A folding drone's front right arm carries a rotor motor at its end and turns 125° by hand on a vertical post. A flat cover closes it from below. 60,000 a year, outdoors.

Datum: fold axis, z = 0 on the cover; y along the arm, x outboard, mm.
- Post: 5.2 in diameter at z 8.7, where the shell's thrust face lies. A spring round it, 7.2 outside, needs a seat at z 6.9 and pushes with up to 17 N.
- Motor: axis at (5.2, 102.8), base 16.4 across at z 4.6, bell 18.2 across from z 9.0. Three M1.6 x 4 screws on an 11 mm circle; its threads are 2.6 deep.
- Cover screws, 1.4 mm: (4.8, 31), (4.8, 78), (0.1, 105.3), (12.5, 105.3). The last two also clamp a leg's 1.2 mm flange. At the first two the cover has bosses up to z 1.3, and round the post a collar, 13.2 across and up to z 2.6, in which a cam slides under the spring.
- Seven wires run along the arm and wrap the post at radius 5.65. A soft sleeve round them, 4.0 wide and 5.6 high, is held at x 5, y 11 to 16.
- Folded, the body's flank is at x -2.5 as far as y 86. Open, the arm's outboard side meets a stop on the body at y 7 to 10.4, up to z 1.4.
- Loads: 1.9 N lift, 0.02 N m motor torque, landings on the leg.

The arm is a trough, open below, so one ABS injection moulding with 1.1 mm walls needs no slide and the wires are laid in before the cover goes on. With its cover it forms a closed box, which suits the lift's bending and the motor's torque, which bends the arm sideways.

The shell's thrust face limits the root to 8.7 mm in height. Beyond it the beam rises to about 11 mm. Where it is low, both side walls are thickened, because the bending is largest there. Solid, the outer one would be up to 3.3 mm thick, three times the 1.1 mm walls, so it would sink and might hold voids. A slot therefore cores it from below along its middle, from y 11 to 20. It is 1 mm wide at its mouth and 0.8 mm at its top, and leaves 0.7 to 1.3 mm on each side. Its top follows the arm's top and rounded outboard edge, 0.8 to 1.1 mm inside them, or it would come through that edge. The two walls keep 4.2 of their 5.2 mm. At the slot's ends the outer wall stays solid, 2.7 mm thick at y 10, where it backs the stop, and 3.0 mm at y 20, so it may still sink there.

A hub in the root houses the spring in a 7.4 mm pocket. Its outside, 9.3 mm across, is the drum for the wires, and a 5.36 mm bore over the pocket turns on the post.

The motor sits in a cup 20 mm across that ends 0.3 mm under the turning bell. The cup's floor is 1.8 mm thick, so a 4 mm screw enters the motor by 2.2 mm of its 2.6 mm. Two posts and two bosses reach down to press the leg's flange on to the cover.

CAD program (CadQuery, mm):

```python
"""Front right arm. It is drawn with x outboard and mirrored at the end, so in the result outboard is -x."""

import math
import cadquery as cq

WALL, THIN, DRAFT = 1.2, 1.1, 1.0
BLEND = WALL / 2  # radius of the inside corners between walls
FINE_PILOT = 1.1
FINE_BOSS = 3.2
FRONT_MOTOR = (5.2, 102.8)
ROOT_ROWS = [(0, 1, 7.5, 10.6), (5, 1, 8.7, 11.0), (10, 1, 9.8, 11.3), (17, 1, 10.4, 11.3)]  # y, inner x, outer x, height
FRONT_ROWS = [*ROOT_ROWS, (40, 1, 10.6, 11.0), (65, 0.7, 11.2, 10.0), (85, -0.6, 12.9, 8.9), (100, -2.0, 14.2, 8.3)]
ROOT_R, ROOT_H, CUP_R, CUP_H, SEAT_Z = 7.8, 8.7, 10.0, 8.7, 4.6
FRONT_RELIEF = 16.8  # the beam is as low as the root to this radius
ARM_SCREWS = [(4.8, 31), (4.8, 78)]
MOTOR_FLOOR = 1.8
WIRE_X = 5.0
SLEEVE_SIZE = (4.0, 5.6)
WINDOW = (136, 290)
JOURNAL = 5.2
HUB_Z = 6.9
HUB_D_OUT = 9.3
CAM_T = 2.6
CAM_Z = -1.1
CAM_RISE = 1.1
COLLAR_H = CAM_Z + CAM_T + CAM_RISE
SPRING_D = 7.2
FRONT_LEG_AT = (6.3, 105.5)
LEG_SCREW = (6.2, -0.2)
MOTOR_BOLT_R = 5.5


def taper(height, degrees=DRAFT):
    return abs(height) * math.tan(math.radians(degrees))


def polar(radius, degrees, about=(0, 0)):
    return about[0] + radius * math.cos(math.radians(degrees)), about[1] + radius * math.sin(math.radians(degrees))


def oblong(x0, x1, y0, y1):
    return [(x0, y0), (x1, y0), (x1, y1), (x0, y1)]


def centred(width, length, at=(0, 0)):
    return oblong(at[0] - width / 2, at[0] + width / 2, at[1] - length / 2, at[1] + length / 2)


def contour(corners, inset=0.0, plane="XY", origin=(0, 0, 0)):
    """The closed wire round corners (x, y) or (x, y, radius), moved inward by inset."""
    corners = [(*corner, 0)[:3] for corner in corners]
    if sum(a[0] * b[1] - a[1] * b[0] for a, b in zip(corners, [*corners[1:], corners[0]])) < 0:
        corners = corners[::-1]
    points = [cq.Vector(x, y) for x, y, _ in corners]
    outline = cq.Workplane(plane, origin=origin)
    for k, point in enumerate(points):
        a, b = (point - points[k - 1]).normalized(), (points[(k + 1) % len(points)] - point).normalized()
        turn = math.atan2(a.cross(b).z, a.dot(b))
        point = point + cq.Vector(-a.y - b.y, a.x + b.x) * (inset / (1 + a.dot(b)))
        r = corners[k][2] and max(corners[k][2] - math.copysign(1, turn) * inset, 0.2)
        reach = r * math.tan(abs(turn) / 2)
        start, end = point - a * reach, point + b * reach
        outline = outline.lineTo(start.x, start.y) if k else outline.moveTo(start.x, start.y)
        if r:
            middle = point + (b - a).normalized() * (r / math.cos(turn / 2) - r)
            outline = outline.threePointArc((middle.x, middle.y), (end.x, end.y))
    return outline.close()


def rib(corners, root, tip, draft=DRAFT):
    """Has its outline at the tip, and widens toward the root."""
    levels = sorted([(root, -taper(tip - root, draft)), (tip, 0)])
    wires = [contour(corners, inset, origin=(0, 0, z)).val() for z, inset in levels]
    return cq.Workplane(obj=cq.Solid.makeLoft(wires, True))


def turned(profile, at=(0, 0)):
    """A solid of revolution about z from corners (radius, z) or (radius, z, corner radius)."""
    return contour(profile, plane="XZ", origin=(*at, 0)).revolve()


def rods(d, height, points):
    return cq.Workplane("XY").pushPoints(points).circle(d / 2).extrude(height)


def peg(d, root, tip, at=(0, 0), draft=DRAFT):
    """A boss or core pin: d at its tip, wider at its root."""
    return turned([(0, root), (d / 2 + taper(tip - root, draft), root), (d / 2, tip), (0, tip)], at)


def even(rows, count):
    """Rows at even steps along their first column, on smooth curves that never overshoot."""
    rates = [[(v - u) / (b[0] - a[0]) for u, v in zip(a, b)] for a, b in zip(rows, rows[1:])]
    slopes = [rates[0], *([2 * p * q / (p + q) if p * q > 0 else 0 for p, q in zip(a, b)] for a, b in zip(rates, rates[1:])), rates[-1]]
    out = []
    for i in range(count):
        s = rows[0][0] + (rows[-1][0] - rows[0][0]) * i / (count - 1)
        k = min(sum(row[0] <= s for row in rows), len(rows) - 1) - 1
        h = rows[k + 1][0] - rows[k][0]
        t = (s - rows[k][0]) / h
        out.append([(1 + 2 * t) * (1 - t) ** 2 * a + t * (1 - t) ** 2 * h * p + t * t * (3 - 2 * t) * b + t * t * (t - 1) * h * q
                    for a, b, p, q in zip(rows[k], rows[k + 1], slopes[k], slopes[k + 1])])
    return out


ABOVE = cq.Workplane("XY").box(400, 400, 200, centered=(True, True, False))
BELOW = ABOVE.translate((0, 0, -200))


def arm_form(wall=0.0):
    """Root, beam and motor cup as one body; with a wall, the room inside, which is open below."""
    sections = []
    for y, inner, outer, top in even(FRONT_ROWS, 21):
        lean, low, r = taper(top, 2.5), taper(4, 2.5), min(3.6, 0.42 * (outer - inner))
        corners = [(inner - low, -4), (outer + low, -4), (outer - lean, top, r), (inner + lean, top, 0.8 * r)]
        sections.append(contour(corners, wall, "XZ", (0, y, 0)).val())
    reach = FRONT_RELIEF + wall / 2
    relief = turned([(0, ROOT_H - wall), (reach, ROOT_H - wall), (reach + 9, ROOT_H + 5 - wall), (0, ROOT_H + 5 - wall)])
    root = turned([(0, -2), (ROOT_R + 0.05 - wall, -2), (ROOT_R - 0.2 - wall, ROOT_H - wall, 1.6 - wall), (0, ROOT_H - wall)])
    form = cq.Workplane(obj=cq.Solid.makeLoft(sections)).cut(relief).union(root)
    if wall:
        floor = SEAT_Z - MOTOR_FLOOR + THIN - wall
        form = form.cut(peg(2 * (CUP_R - 1.2 + wall), CUP_H + 3, floor, FRONT_MOTOR))
        form = form.union(peg(2 * (CUP_R - wall - 0.1), -2, floor, FRONT_MOTOR).edges(">Z").fillet(BLEND))
    else:
        form = form.union(turned([(0, -2), (CUP_R + 0.05, -2), (CUP_R - 0.2, CUP_H, 0.5), (0, CUP_H)], FRONT_MOTOR))
    return form.cut(BELOW.translate((0, 0, -1 if wall else 0)))


def arm_windows():
    """The wires' ways out of the root and into the cup."""
    x, y = FRONT_MOTOR
    angles = [WINDOW[0] + k * (WINDOW[1] - WINDOW[0]) / 3 for k in range(4)]
    fan = [polar(10, angle) for angle in angles] + [polar(5, angle) for angle in reversed(angles)]
    return [rib(fan, -1, HUB_Z - 0.1, 3), rib(oblong(x - 1.6, x + 1.6, y - 11.5, y - 8.1), -1, 7.0, 3)]


def root_bore():
    r = JOURNAL / 2 + 0.08
    return turned([(0, HUB_Z), (r, HUB_Z), (r + 0.02, ROOT_H - 0.3), (r + 0.4, ROOT_H + 0.1), (0, ROOT_H + 0.1)])


def hub_drum(over):
    """The hub, with a fillet round its root, where it hangs from the root's ceiling."""
    z = ROOT_H - THIN
    ceiling = ABOVE.translate((0, 0, z))
    return (
        ceiling.union(peg(HUB_D_OUT, ROOT_H - 0.5, over))
        .edges(cq.selectors.BoxSelector((-1, -1, z - 0.1), (1, 1, z + 0.1)))
        .fillet(BLEND)
        .cut(ceiling)
    )


def arm():
    motor, inside, over = FRONT_MOTOR, arm_form(THIN / 2), COLLAR_H + 0.2
    part = arm_form().cut(arm_form(THIN))
    part = part.cut(peg(2 * CUP_R - 2.8, CUP_H + 1, SEAT_Z, motor).edges("<Z").fillet(0.4))  # the blend ends at the rim of the motor's base
    for window in arm_windows():
        part = part.cut(window)

    part = part.cut(rods(1.8, SEAT_Z + 1, [polar(MOTOR_BOLT_R, 90 + 120 * k, motor) for k in range(3)]))
    part = part.cut(rods(4.4, SEAT_Z + 1, [motor]))
    part = part.cut(rods(2.2, SEAT_Z + 1, [polar(5, angle, motor) for angle in (30, 270)]))  # between the bolts

    # two bosses and two posts that carry the leg: in front they clamp its flange to the cover
    cup_screws = [(FRONT_LEG_AT[0] + side * LEG_SCREW[0], FRONT_LEG_AT[1] + LEG_SCREW[1]) for side in (1, -1)]
    for at in cup_screws:
        part = part.union(peg(FINE_BOSS, SEAT_Z - 0.5, WALL, at))
    for x in (1.6, -1.6):
        part = part.union(rib(centred(THIN, 1.2, (motor[0] + x, motor[1] - 3.0)), SEAT_Z - 0.5, WALL))
    part = part.cut(rods(FINE_PILOT, SEAT_Z, cup_screws))

    # both walls are thick where the beam is low: they carry the landing and the stop's force, and hold the wires' sleeve
    inner, outer = WIRE_X - SLEEVE_SIZE[0] / 2 - 0.07, WIRE_X + SLEEVE_SIZE[0] / 2 + 0.07
    outer_wall = rib([(outer, 2), (12, 2), (12, 27), (9.6, 27), (outer, 19)], 11, 0.3)
    part = part.union(outer_wall.cut(peg(2 * (ROOT_R - THIN) + 0.2, -1, over)).intersect(inside))
    inner_wall = rib([(0, 7.6), (2.2, 7.6), (inner, 8.8), (inner, 20), (1.8, 27), (0, 27)], 11, 0.3)
    part = part.union(inner_wall.intersect(inside))
    part = part.cut(rib([(1.0, 5.2), (3.4, 5.2), (3.4, 7.4), (1.0, 6.4)], -1, HUB_Z))

    # a slot cores the outer wall from below, against sinks; its top follows the arm's top and rounded edge
    slot = rib([(7.9, 11.1), (8.65, 11.1), (9.15, 19.9), (8.3, 19.9)], -1, 11, 0.5)
    part = part.cut(slot.intersect(inside.translate((0, 0, -THIN / 2))))

    # hub: a pocket for the detent spring, a drum for the wires, and ribs to the wall
    part = part.union(hub_drum(over))
    for angle, reach in ((28, 8.6), (-35, 7.1)):
        part = part.union(rib(oblong(4.2, reach, -0.55, 0.55), ROOT_H - 0.5, over).rotate((0, 0, 0), (0, 0, 1), angle))
    part = part.cut(peg(SPRING_D + 0.2, 0, HUB_Z)).cut(root_bore())

    for x, y in ARM_SCREWS:
        boss = peg(FINE_BOSS, 11, 1.3, (x, y)).union(rib(oblong(1, x, y - 0.5, y + 0.5), 11, 1.6))
        part = part.union(boss.intersect(inside)).cut(rods(FINE_PILOT, 7, [(x, y)]))
    return part


result = arm().mirror("YZ")
```
